- The front half of a robot's top deck, under a lifting plate.
- Datum: ground, midway between the drive wheels. A like cover for the rear meets it there.
- Side shells end 188 mm up, 403 mm off the centreline. Their bosses, with M5 threads, end 203 mm up at 391 mm off the centreline, 140 and 350 mm ahead.
- The front panel ends 200 mm up and, above the shells, 366 mm off the centreline, its nose 565 mm ahead, its middle 168 mm set back to 558. Two lamps, 19 mm wide, rise to 207 mm at 337 mm off the centreline.
- Wheel arches: 125 mm radius, axle 90 mm up.
- A lift moves up and down through the deck, out to 208 mm each side and 215 mm ahead, screw heads included.
- The plate, 385 mm to each side, comes down to 228 mm, screw heads included. The cover must come off beneath it.
- A hand leans on it with 300 N.
- 1,000 a year.

This is a broad shell with wells, notches and a shoulder, wanted a thousand times a year: injection-moulded ABS, 4 mm thick.

The deck lies at 222 mm, 6 mm under the plate at its lowest. The opening round the lift is 424 mm wide and reaches 219 mm ahead, about 4 mm clear of the moving lift. It is open to the rear, so the cover can be drawn off forward without raising the plate.

That only works if its screws can be reached. They stand in 11 mm wells in the shoulder, on the shell's bosses, 6 mm outside the plate's edge, where a key passes. The holes are 6.6 mm for M5, because large mouldings scatter against a welded chassis.

The edges keep 0.6 mm from shells, panel, arches and lamps. The hand load is to be tested.

The model, in CadQuery:

```python
"""Front cover."""

import math
import cadquery as cq

SIDES = (1, -1)


def tan(angle):
    return math.tan(math.radians(angle))


HALF_W, NOSE, END_R, CORNER_R = 407, 570, 1100, 150
CORNER_X = HALF_W - CORNER_R
END_ANGLE = math.degrees(math.asin(CORNER_X / (END_R - CORNER_R)))
CORNER_Y = (END_R - CORNER_R) * math.cos(math.radians(END_ANGLE)) - (END_R - NOSE)
SKIN_Z, WAIST_Z, BROW_Z, CREASE_Z, DECK_Z = 68, 188, 200, 204, 222
LEAN, SHOULDER, BLEND_R = 2, 27, 9
WALL = 4
SEAM = 0.6
DRAFT = 1.5
EDGE_DRAFT = 0.6
SHUT_OFF = 3  # the lean of edges along which a mould's halves slide shut
PANEL_X, WAIST_R = 360, 6  # half width of the front panel where the shells end; radius of the shells' top corners beside it
SCOOP_X, SCOOP_Y, SCOOP_Z, SCOOP_FLARE = 84, 558, 132, 35
FACET_X, FACET_Z, FACET_SLOPE = 92, 201, 47  # the flat in the shoulder above each scoop
COVER_SCREW_X, COVER_SCREW_YS, COVER_SEAT_Z, COVER_WELL_D = 391, (140, 350), 207, 11  # set out into the shoulder, where a key passes the plate's edge
NOSE_FIELD, FIELD_DEPTH = (130, 34, 54), 1  # the sunk field on the front cover: half width, and its edges from the nose
WELL_GAP, WELL_R = 7, 16  # the covers' opening round the lift
LIGHT_X = 337
LIGHT_W = 19
LIGHT_ZS = (92, 207)
WHEEL_D = 180
AXLE_Z = WHEEL_D / 2
ARCH_R = 125
HEIGHT = 260
FRAME_X = 205
FRAME_YS = (-212, 274)
LOOSE = {4: 5.5, 5: 6.6}  # in large mouldings, which scatter against the weldment


def block(xs, ys, zs):
    size = [abs(b - a) for a, b in (xs, ys, zs)]
    return cq.Workplane().box(*size).translate((sum(xs) / 2, sum(ys) / 2, sum(zs) / 2))


def plan(inset=0, z=0):
    """Straight sides, bowed ends and round corners."""
    r = CORNER_R - inset
    end, mid = math.radians(END_ANGLE), math.radians((90 + END_ANGLE) / 2)
    x, y = HALF_W - inset, CORNER_Y
    mx, my = CORNER_X + r * math.sin(mid), CORNER_Y + r * math.cos(mid)
    ex, ey = CORNER_X + r * math.sin(end), CORNER_Y + r * math.cos(end)
    return (
        cq.Workplane(origin=(0, 0, z))
        .moveTo(x, -y)
        .lineTo(x, y)
        .threePointArc((mx, my), (ex, ey))
        .threePointArc((0, NOSE - inset), (-ex, ey))
        .threePointArc((-mx, my), (-x, y))
        .lineTo(-x, -y)
        .threePointArc((-mx, -my), (-ex, -ey))
        .threePointArc((0, inset - NOSE), (ex, -ey))
        .threePointArc((mx, -my), (x, -y))
        .close()
    )


def scoop(wall=0):
    """The room of the drafted recess in the front end, grown by a wall."""
    near, far = SCOOP_Y - wall, NOSE + WALL

    def size(y):
        out = wall + (y - SCOOP_Y) * tan(DRAFT)
        wide = wall / math.cos(math.radians(SCOOP_FLARE)) + (y - SCOOP_Y) * tan(SCOOP_FLARE)
        return 2 * (SCOOP_X + wide), 2 * (DECK_Z - SCOOP_Z + out)

    return (
        cq.Workplane("XZ", origin=(0, -near, DECK_Z))
        .rect(*size(near))
        .workplane(offset=far - near)
        .rect(*size(far))
        .loft(ruled=True)
    )


def hull(wall=0):
    """The leaning sides, the shoulder and the deck."""
    mitre = wall * tan(22.5)
    rows = ((0, SKIN_Z), ((CREASE_Z - mitre - SKIN_Z) * tan(LEAN), CREASE_Z - mitre), (SHOULDER + mitre - wall, DECK_Z - wall))
    body = cq.Solid.makeLoft([plan(inset + wall, z).val() for inset, z in rows], True)
    return (
        cq.Workplane(obj=body)
        .edges()
        .filter(lambda e: abs(e.startPoint().z - e.endPoint().z) < 1e-3 and e.Center().z > WAIST_Z)
        .fillet(BLEND_R - wall)
    )


def skin(wall=0):
    """The body's outside as one solid, or what lies a wall inside it."""
    return hull(wall).cut(scoop(wall))


def arch_opening():
    return cq.Workplane("YZ").center(0, AXLE_Z).circle(ARCH_R + SEAM).extrude(2 * HALF_W, both=True)


def panel_field(z1):
    """The strip of the front end that an end panel fills, over the shell's round top corner."""
    low = PANEL_X + WAIST_R + 1
    high = low - (z1 - WAIST_Z) * tan(SHUT_OFF)
    return (
        cq.Workplane("XZ", origin=(0, -CORNER_Y, 0))
        .polyline([(low, WAIST_Z), (high, z1), (-high, z1), (-low, WAIST_Z)])
        .close()
        .extrude(2 * CORNER_R)
    )


COVER_SCREWS = [(s * COVER_SCREW_X, -y) for s in SIDES for y in COVER_SCREW_YS]
BOSS_TOP = COVER_SEAT_Z - WALL


def drafted(d, z0, z1, spots):
    """Bosses or wells that are d across at z0 and widen toward z1."""
    h = z1 - z0
    cone = cq.Solid.makeCone(d / 2, d / 2 + h * tan(EDGE_DRAFT), h)
    return cq.Workplane(origin=(0, 0, z0)).pushPoints(spots).eachpoint(cone, combine=True)


def facet(wall=0):
    """The room over the flat in the front shoulder, grown by a wall."""
    slope = math.radians(FACET_SLOPE)
    floor = cq.Plane(origin=(0, -SCOOP_Y, FACET_Z), xDir=(1, 0, 0), normal=(0, -math.sin(slope), math.cos(slope)))
    w, h = 2 * FACET_X + wall, 3 * SHOULDER
    flare = 2 * SHOULDER * tan(SCOOP_FLARE)
    return (
        cq.Workplane(floor)
        .workplane(offset=-wall)
        .rect(w, h)
        .workplane(offset=SHOULDER)
        .rect(w + flare, h + flare)
        .loft(ruled=True)
    )


def cover_body():
    return skin().cut(facet()).cut(drafted(COVER_WELL_D, COVER_SEAT_Z, HEIGHT, COVER_SCREWS))


def cover(well_y, lights):
    """With its four screws out, it slides off lengthwise from under the lowered plate."""
    room = skin(WALL).cut(facet(WALL)).cut(drafted(COVER_WELL_D + 6, BOSS_TOP, DECK_Z, COVER_SCREWS))
    well = (
        cq.Workplane()
        .rect(2 * (FRAME_X + WELL_GAP), 2 * (well_y + WELL_GAP))
        .extrude(HEIGHT)
        .edges("|Z")
        .fillet(WELL_R)
    )
    screws = (
        cq.Workplane(origin=(0, 0, WAIST_Z))
        .pushPoints(COVER_SCREWS)
        .circle(LOOSE[5] / 2)
        .extrude(HEIGHT - WAIST_Z)
    )
    hood = (
        cover_body()
        .cut(room)
        .intersect(block((-END_R, END_R), (-END_R, -2 * SEAM), (WAIST_Z + SEAM, HEIGHT)))
        .cut(panel_field(BROW_Z + SEAM))
        .cut(arch_opening())
        .cut(well)
        .cut(screws)
    )
    for x in lights:  # the lenses run up into the shoulder
        hood = hood.cut(block((x - LIGHT_W / 2 - SEAM, x + LIGHT_W / 2 + SEAM), (-END_R, -CORNER_Y), (WAIST_Z, LIGHT_ZS[1] + SEAM)))
    return hood


def nose_field():
    half, near, far = NOSE_FIELD
    return (
        plan(near, DECK_Z)
        .extrude(-FIELD_DEPTH)
        .cut(plan(far, DECK_Z).extrude(-FIELD_DEPTH))
        .intersect(block((-half, half), (-1.5 * NOSE, -0.5 * NOSE), (WAIST_Z, HEIGHT)))
        .edges("|Z")
        .fillet(3)
    )


result = cover(-FRAME_YS[0], (LIGHT_X, -LIGHT_X)).cut(nose_field())
```
